Each of a camera head's two axes is turned by a stepper through a bought bronze worm wheel: module 1, 50 teeth, cut for a right-hand single-start worm of 14 mm pitch diameter. We need that worm.

Positions run along its axis from the wheel's centre. Two angular contact bearings, 10 × 22 × 6, lie at −45 to −39 and −27 to −21. A lock nut M10 × 0.75, 4 thick, goes on at −45 and preloads them. The motor's face is at −54; its 5 mm shaft reaches to −30 and must drive the worm without a separate coupling. There's no support beyond the wheel.

The axis has no brake and must hold still without power. At worst the wheel pushes with 960 N along the worm and 350 N across it. It runs in grease. 200 a year.

With no brake, the thread itself must lock. One start on 14 mm gives a lead angle of 4.1°, so it holds as long as friction is above 0.07.

The worm overhangs its bearings, and the worst section is the 10 mm journal at −21. There (350 × 21 + 960 × 7) / 98 mm³ gives 144 MPa, easy for 42CrMo4. The thread is 18 long and 16 across, chased on the lathe and induction-hardened to run against bronze. An 11 mm neck beside it is smaller than the thread's root, so the tool can run out.

A 13 mm collar takes the front bearing. The journal is ground to a light press fit, and the end is threaded M10 × 0.75 for the nut. The motor's shaft enters a 5 mm bore, 22 deep. An M3 set screw at −33, between the bearings, grips it.

CAD program (build123d, mm):

```python
"""Worm. Single start, right hand, hardened. A nut on its M10 x 0.75 end preloads both bearings, and the stepper's shaft goes into that end."""

import math
from build123d import *

MODULE = 1
WORM_D = 14
WORM_L = 18
BACKLASH = 0.12
LEAD = math.pi * MODULE
FLANK_SLOPE = math.tan(math.radians(20))
WORM_BEARINGS = (-45, -27)
WORM_NUT = (18, 4)
WORM_PITCH = 0.75
SET_SCREW_X = -33
NEMA_SHAFT = 5
BEARINGS = {"6205": (25, 52, 15, 33.6), "6203": (17, 40, 12, 24.4), "6000": (10, 26, 8, 15.1), "6805": (25, 37, 7, 28.8), "7900": (10, 22, 6, 13.6)}
JOURNAL_TIGHT = 0.004
MID = Align.CENTER
HIGH = Align.MAX
CUT = Mode.SUBTRACT
X, Y, Z = Vector(1, 0, 0), Vector(0, 1, 0), Vector(0, 0, 1)


def underside(z):
    """A face that looks down; its y is the piece's -y."""
    return Plane((0, 0, z), x_dir=X, z_dir=-Z)


def flank(y, side):
    """A face at that distance on the given side, looking outward; its x is the piece's x."""
    return Plane((0, side * y, 0), x_dir=X, z_dir=side * Y)


def outline(points, plane=Plane.XY, r=0):
    """A polygon; a third number on a point, or r, rounds that corner."""
    with BuildSketch(plane) as sketch:
        with BuildLine():
            Polyline(*[p[:2] for p in points], close=True)
        make_face()
        radii = [p[2] if len(p) > 2 else r for p in points]
        for radius in sorted(set(radii) - {0}):
            places = [Vector(p[:2]) for p, size in zip(points, radii) if size == radius]
            fillet([corner for corner in sketch.vertices() if any((Vector(corner) - at).length < 0.001 for at in places)], radius)
    return sketch.sketch


def half_section(points, edge=0.5):
    """A turned piece's section from (diameter, z) points, counter-clockwise; outside corners get a lead-in chamfer."""
    ring, section = [Vector(p[0] / 2, p[1]) for p in points], []
    for k, p in enumerate(ring):
        before, after = p - ring[k - 1], ring[(k + 1) % len(ring)] - p
        size = points[k][2] if len(points[k]) > 2 else edge
        square = abs(before.normalized().dot(after.normalized())) < 0.2 and before.cross(after).Z > 0
        if size and square and p.X > 0 and min(before.length, after.length) > 2.1 * size:
            section += [p - before.normalized() * size, p + after.normalized() * size]
        else:
            section.append(p)
    return outline([(p.X, p.Y) for p in section], Plane.XZ)


def stepped(*steps, bore=0, edge=0.5):
    """The section of a shaft or sleeve from (diameter, from z, to z) steps."""
    outside = [point for d, z0, z1 in steps for point in ((d, z0), (d, z1))]
    return half_section([(bore, steps[0][1]), *outside, (bore, steps[-1][2])], edge)


def holes(plane, points, d, depth, lead_in=0):
    with Locations(plane), Locations(*points):
        Cylinder(d / 2, depth, align=(MID, MID, HIGH), mode=CUT)
        if lead_in:
            Cone(d / 2, d / 2 + lead_in, lead_in, align=(MID, MID, HIGH), mode=CUT)


ORIGIN = [(0, 0)]
WORM_END, WORM_SHOULDER = WORM_BEARINGS[0] - WORM_NUT[1] - 2, WORM_BEARINGS[1] + BEARINGS["7900"][2]
WORM_JOURNAL = WORM_BEARINGS[0] + 2 * WORM_PITCH


def worm_blank(stock=0):
    """Before its thread is cut; stock is left on the journal's diameter for grinding."""
    bore = BEARINGS["7900"][0]
    with BuildPart() as blank:
        revolve(stepped((bore, WORM_END, WORM_JOURNAL), (bore + JOURNAL_TIGHT + stock, WORM_JOURNAL + 0.5, WORM_SHOULDER), (13, WORM_SHOULDER, WORM_SHOULDER + 4),
                        (11, WORM_SHOULDER + 4, -WORM_L / 2), (WORM_D + 2 * MODULE, -WORM_L / 2, WORM_L / 2), edge=0.3))
        holes(underside(WORM_END), ORIGIN, NEMA_SHAFT, 22)
        holes(underside(WORM_END), ORIGIN, NEMA_SHAFT - 0.2, 23)
    return blank.part


tip, root = WORM_D / 2 + MODULE, WORM_D / 2 - 1.25 * MODULE
groove = [(r, way * (LEAD / 4 + BACKLASH / 2 + (r - WORM_D / 2) * FLANK_SLOPE)) for r, way in ((root, -1), (tip + 0.3, -1), (tip + 0.3, 1), (root, 1))]
turn = Solid.sweep(outline(groove, Plane.XZ).face(), Wire([Edge.make_helix(LEAD, LEAD, WORM_D / 2)]), is_frenet=True)
with BuildPart() as worm:
    add(worm_blank())
    holes(flank(6, -1), [(0, SET_SCREW_X)], 3, 6)
    for k in range(-4, 4):
        add(Pos(0, 0, k * LEAD) * turn, mode=CUT)

result = worm.part
```
